Cover the left drive wheel of a robot vacuum from inside and hold its swinging arm. x runs outward from the centreline, y rearward, z down from the top.

- Arm: pivot y -45, z 43; x 114–130; 15 mm radius at the axle, 54.4 mm from the pivot. It swings from 18° below level to 0.3° above, where it must stop. Its horn for the spring, x 125.4–128.4, rises to z 8; it stands at y -46.5 to -38.5 with the arm down and 10 mm further forward with it up.
- Pivots: a sleeve 27.6 mm across at x 115, tapering 0.6° per side to x 94, its lower half in saddles with a 2.2 mm peg at (104, -63.6); outboard, a 5 mm trunnion at x 132.6–134.6.
- Wheel: 62 mm, x 96–112, load 10 N.
- Spring: its fixed hook at x 126.9, y 32, z 12 pulls 12 N forward.
- Lift switch: two 2 mm holes at x 122.15 and 128.65, y -33.5, against a face at z 22.8.
- Chassis: curb at z 54.5 round x 94.7–133, y -25–42.5; screw bosses at (138.2, 22) and (106, 48).
- Top shell: z 5.5 above the wheel, 6.5 elsewhere; two posts reach down from it, to z 40.9 over the peg and z 16.8 over the switch.

Dusty; 100,000 a year.

One PC-ABS moulding does three jobs: hood over the wheel, roof over the arm, cap over the pivot sleeve. Separate pieces would stack their tolerances between the two pivots.

The hood has a 33 mm inside radius and a 1.7 mm wall. Its crown lies at z 5.8, 0.3 mm under the top shell. The roof is 2 mm thick. A 2 mm rib under it meets the arm above the axle and is the upper stop. The spring, 31 mm above the pivot, balances 12 × 31 / 54.4 = 6.8 N of the wheel load; the rib takes the other 3.2 N, and the arm pushes its pivots up with 6.8 N.

The cap closes over the sleeve with 0.2 mm of play. The trunnion sits in a fork 5.2 mm wide that opens to 5.9 mm toward the belly, so the housing drops over a fitted arm.

The spring's post stands on the roof. Unbraced, 12 N at 10.8 mm would bend its root with 130 N mm. Two ribs up to z 16.4 cut the free lever to 4.4 mm.

Two ears take screws, a hole takes the peg, and two 1.9 mm pins carry the switch. The top shell's posts keep the cap and the switch from lifting off.

The part in CadQuery (millimetres):

```python
"""Left wheel housing. Drawn as the right one and mirrored, so outward is -x in the result."""

import math
import cadquery as cq

DRAFT = 0.6
ARM_X, ARM_W, ARM_R, ARM_DROP = 114, 16, (14, 15), 18
PIVOT, ARM_SWING = (-45, 43), 18.3
TRUNNION_D = 5
HOUSING_X = 133
LID_T = 1.6
CASE_DEPTH = ARM_W - LID_T
EYE, EYE_R, HORN_T = (-42.5, 12), 4, 3  # spring horn
SPRING_X = ARM_X + CASE_DEPTH - HORN_T / 2
SPRING_L = 76
SPRING_D = 8
SPRING_Y = EYE[0] + 1
SPRING_POST = SPRING_Y + SPRING_L - 2.6
WELL_X = (94.7, 118.5)
WELL_Y = (-25, 42.5)
CURB, ROOF = 54.5, (22.8, 24.8)  # wheel housing
HOUSING_EARS, CAP_PEG = [(138.2, 22), (106, 48)], (104, -63.6)
DROP_PRESS = 0.85  # an Omron D2F stands 5.9 from its holes and trips at 5.5
DROP_SWITCH = (SPRING_X - 1.5, EYE[0] + EYE_R + 5.9 - DROP_PRESS)
PINION = (12, 0.5, 0.3, 3.6)
FIRST_GEAR = ((38, 0.5, -0.3, 2.5), (12, 0.5, 0.3, 3.1))
SECOND_GEAR = ((38, 0.5, -0.3, 2.5), (12, 0.7, 0.3, 3.3))
THIRD_GEAR = ((28, 0.7, -0.3, 2.7), (12, 0.7, 0.3, 3.5))
AXLE_GEAR = (32, 0.7, -0.3, 3.2)
WHEEL_MESHES = [(PINION, FIRST_GEAR[0]), (FIRST_GEAR[1], SECOND_GEAR[0]), (SECOND_GEAR[1], THIRD_GEAR[0]), (THIRD_GEAR[1], AXLE_GEAR)]
ST22 = (2.2, 4.2, 1.83, 1.7, 2.4)
BOSS_D = 4.4
SLOPE = math.tan(math.radians(DRAFT))


def polar(r, angle):
    return r * math.cos(math.radians(angle)), r * math.sin(math.radians(angle))


def belt(work, *circles):
    """The outline of a band stretched anticlockwise round circles (x, y, r)."""
    ways = []
    for (ax, ay, ra), (bx, by, rb) in zip(circles, circles[1:] + circles[:1]):
        lean = math.acos((ra - rb) / math.hypot(bx - ax, by - ay))
        ways.append(math.degrees(math.atan2(by - ay, bx - ax) - lean))
    for k, (x, y, r) in enumerate(circles):
        come, go = ways[k - 1], ways[k]
        start, middle, end = (
            (x + polar(r, a)[0], y + polar(r, a)[1])
            for a in (come, come + (go - come) % 360 / 2, go)
        )
        work = work.lineTo(*start) if k else work.moveTo(*start)
        work = work.threePointArc(middle, end)
    return work.close()


def block(x0, x1, y0, y1, z0, z1, slope=0):
    """Extrudes from z0 to z1; it narrows on the way by the draft."""
    base = cq.Plane(((x0 + x1) / 2, (y0 + y1) / 2, z0), (1, 0, 0), (0, 0, z1 - z0))
    return cq.Workplane(base).rect(x1 - x0, y1 - y0).extrude(abs(z1 - z0), taper=slope)


def across(y, z, r, x0, x1):
    """A cylinder along x."""
    return cq.Workplane("YZ", origin=(x0, y, z)).circle(r).extrude(x1 - x0)


def turned(points, x, y):
    """Revolves a profile in r and z about an upright axis."""
    return cq.Workplane("XZ", origin=(x, y, 0)).polyline(points).close().revolve(360, (0, 0, 0), (0, 1, 0))


def rods(points, d, z0, z1):
    return cq.Workplane("XY", origin=(0, 0, z0)).pushPoints(points).circle(d / 2).extrude(z1 - z0)


def post(x, y, d, root, tip):
    """A drafted boss or core pin, d across at its tip."""
    return turned([(0, root), (d / 2 + abs(tip - root) * SLOPE, root), (d / 2, tip), (0, tip)], x, y)


def pilot(x, y, screw, mouth, end):
    """The cored hole for a thread-forming screw, with its lead-in."""
    lead, taper = mouth + math.copysign(0.3, end - mouth), abs(end - mouth) / 2 * SLOPE
    return turned([(0, mouth), (screw[3] / 2 + 0.25, mouth), (screw[3] / 2 + taper, lead), (screw[3] / 2 - taper, end), (0, end)], x, y)


ARM_L = sum((driver[0] + driven[0]) * driver[1] / 2 for driver, driven in WHEEL_MESHES)
AXLE_UP = tuple(p + d for p, d in zip(PIVOT, polar(ARM_L, ARM_DROP - ARM_SWING)))


def housing_outline(grow, rim_z):
    """The rounded outline of the housing, drafted from the rim down to z = 0."""
    width, length = WELL_X[0] - HOUSING_X, WELL_Y[0] - WELL_Y[1]
    rim, foot = (
        cq.Sketch()
        .rect(abs(width) + 2 * g, abs(length) + 2 * g)
        .vertices()
        .fillet(0.6 + g)
        for g in (grow, grow - rim_z * SLOPE)
    )
    return (
        cq.Workplane("XY", origin=((WELL_X[0] + HOUSING_X) / 2, (WELL_Y[0] + WELL_Y[1]) / 2, 0))
        .placeSketch(foot, rim.moved(cq.Location(cq.Vector(0, 0, rim_z))))
        .loft(ruled=True)
    )


def journal(x0, x1):
    """The seat of the arm's sleeve, which follows its draft with 0.2 of play."""
    r0, r1 = (ARM_R[0] - 0.1 - (ARM_X + 1 - x) * SLOPE for x in (x0, x1))
    return (
        cq.Workplane("XY", origin=(0, *PIVOT))
        .polyline([(x0, 0), (x0, r0), (x1, r1), (x1, 0)])
        .close()
        .revolve(360, (0, 0, 0), (1, 0, 0))
    )


def trunnion_slot():
    """The fork that takes the arm's trunnion; it widens toward the belly."""
    work = cq.Workplane("YZ", origin=(HOUSING_X - 1, 0, 0))
    return belt(work, (*PIVOT, TRUNNION_D / 2 + 0.1), (PIVOT[0], PIVOT[1] + 8, TRUNNION_D / 2 + 1)).extrude(8)


def housing_hull(grow):
    """The wheel housing's inside; grown by its wall, its outside."""
    rim_z = CURB + (1 if grow < 1.5 else 0)
    return (
        across(8.7, 40.5, 33 + grow, 90, WELL_X[1] + grow)
        .union(block(90, WELL_X[1] + grow, -30, 50, 40.5, rim_z))
        .intersect(block(90, WELL_X[1] + grow - 0.05, -40, 60, rim_z, 0, DRAFT))
        .union(block(ARM_X - 0.4 - grow, 140, -30, 50, rim_z, ROOF[1] - grow * 2 / 1.7, DRAFT))
        .intersect(housing_outline(grow, rim_z))
    )


def arm_way():
    return block(ARM_X - 0.5, HOUSING_X - 0.05, -60, -20, CURB + 1, ROOF[1], DRAFT)


def make_right_wheel_housing():
    """Hood over the wheel, roof over the arm and cap over its sleeve."""
    y, z = PIVOT
    body = housing_hull(1.7).union(block(ARM_X - 2.3, HOUSING_X + 1.6, y + 7.5, -20, z, ROOF[0], DRAFT))
    cap = (
        across(y, z, ARM_R[0] + 1.75, 90, 120)
        .union(block(90, 120, CAP_PEG[1] - 3, WELL_Y[0], z - 2, z))
        .intersect(block(94.5, ARM_X - 0.2, -70, 0, z, 20, DRAFT))
    )
    body = body.union(cap)
    body = body.union(block(HOUSING_X - 0.6, HOUSING_X + 1.6, y - 6.5, WELL_Y[0], z + 3, ROOF[0] + 3, DRAFT))  # carries the trunnion and its thrust
    for ear, root in zip(HOUSING_EARS, ((HOUSING_X + 0.7, HOUSING_EARS[0][1]), (HOUSING_EARS[1][0], 43))):
        body = body.union(belt(cq.Workplane("XY", origin=(0, 0, CURB - 2)), (*ear, 3), (*root, 3)).extrude(2))
    body = body.union(post(SPRING_X, SPRING_POST, BOSS_D, ROOF[0] + 1, EYE[1] - 0.7))
    body = body.union(rods([(DROP_SWITCH[0] + u, DROP_SWITCH[1]) for u in (-3.25, 3.25)], 1.9, ROOF[0] - 5, ROOF[0] + 1))
    rib = EYE[1] + SPRING_D / 2 + 0.4  # ribs brace the spring's post
    body = (
        body.union(block(SPRING_X - 0.8, SPRING_X + 0.8, -15, SPRING_POST + 5, ROOF[0] + 1, rib, DRAFT))
        .union(block(WELL_X[1], HOUSING_X + 0.7, SPRING_POST - 0.8, SPRING_POST + 0.8, ROOF[0] + 1, rib, DRAFT))
        .cut(housing_hull(0))
        .cut(journal(90, ARM_X))
        .cut(arm_way())
        .cut(trunnion_slot())
    )
    body = body.union(block(WELL_X[1] + 0.5, HOUSING_X + 0.5, AXLE_UP[0] - 1, AXLE_UP[0] + 1, ROOF[1] - 0.5, AXLE_UP[1] - ARM_R[1], DRAFT))  # the arm's upper stop
    return body.cut(rods([*HOUSING_EARS, CAP_PEG], ST22[4], z - 3, CURB + 1)).cut(
        pilot(SPRING_X, SPRING_POST, ST22, EYE[1] - 0.7, EYE[1] + 7)
    )


result = make_right_wheel_housing().mirror("YZ")
```
